Three of these pins carry the planets in each of two winch gearboxes, so we need 1,200 a year.

Measure z from the carrier flange's front face. The flange is 7075 aluminium, 4 mm thick, with 5.00 holes on radius 16.2, chamfered 0.2 at z = 4. Each planet turns on a sealed ball bearing 5 x 11 x 5, whose inner ring spans z = 4.5 to 9.5 and is about 6.9 across outside. Only that ring of the bearing may touch the pin. A fixed wall stands at z = 11.

The worst output torque is 8.6 Nm, shared by three pins. The gears run in grease. The pin must stay put for the life of the gearbox without any part in front of the flange.

Each pin takes 8.6 / (3 x 0.0162) = 177 N at the middle of its bearing, 3 mm beyond the flange. The bending stress at the 5.02 foot is 177 x 3 / 12.4 = 43 MPa. That is low for 42CrMo4, with room for uneven sharing.

I turn the pin and grind its two fits. The foot is 5.024 and presses into the 5.00 hole over 3.5 mm, between the chamfers. The journal is 5.006, a light press in the bearing, so no clip is needed.

Between them is a collar 0.5 thick and 6.6 across. It stops the pin at its depth and spaces the bearing off the flange. At 6.6 it stays inside the inner ring's 6.9, so it can't rub on the seal.

The pin ends flush with the bearing, 1.5 short of the wall. Both ends have 0.3 chamfers to start the presses.

The model, in FreeCAD:

```python
"""Planet pin. The carrier flange's front face, the brief's z = 0, is at z = 3.5 here."""

import FreeCAD as App
import Part
from FreeCAD import Vector

CHAMFER = 0.3
PLANET_BEARING = (5, 11, 5)  # 685
JOURNAL_PRESS = 0.006
CARRIER_Z = 3.5
CARRIER_T = 4
PIN_PRESS = 0.024
PIN_COLLAR = 6.6
PLANET_Z = 8


def half_section(points):
    """The face to revolve about z, from (radius, z) corners."""
    corners = [Vector(r, 0, z) for r, z in points]
    return Part.Face(Part.makePolygon(corners + corners[:1]))


C = CHAMFER
PIN_JOURNAL = (PLANET_BEARING[0] + JOURNAL_PRESS) / 2

r, foot, top, end = PIN_JOURNAL, (PLANET_BEARING[0] + PIN_PRESS) / 2, CARRIER_Z + CARRIER_T, PLANET_Z + PLANET_BEARING[2]
section = half_section([
    (0, CARRIER_Z),
    (foot - C, CARRIER_Z),
    (foot, CARRIER_Z + C),
    (foot, top),
    (PIN_COLLAR / 2, top),
    (PIN_COLLAR / 2, PLANET_Z),
    (r, PLANET_Z),
    (r, end - C),
    (r - C, end),
    (0, end),
])

result = section.revolve(Vector(0, 0, 0), Vector(0, 0, 1), 360)
Part.show(result)
```
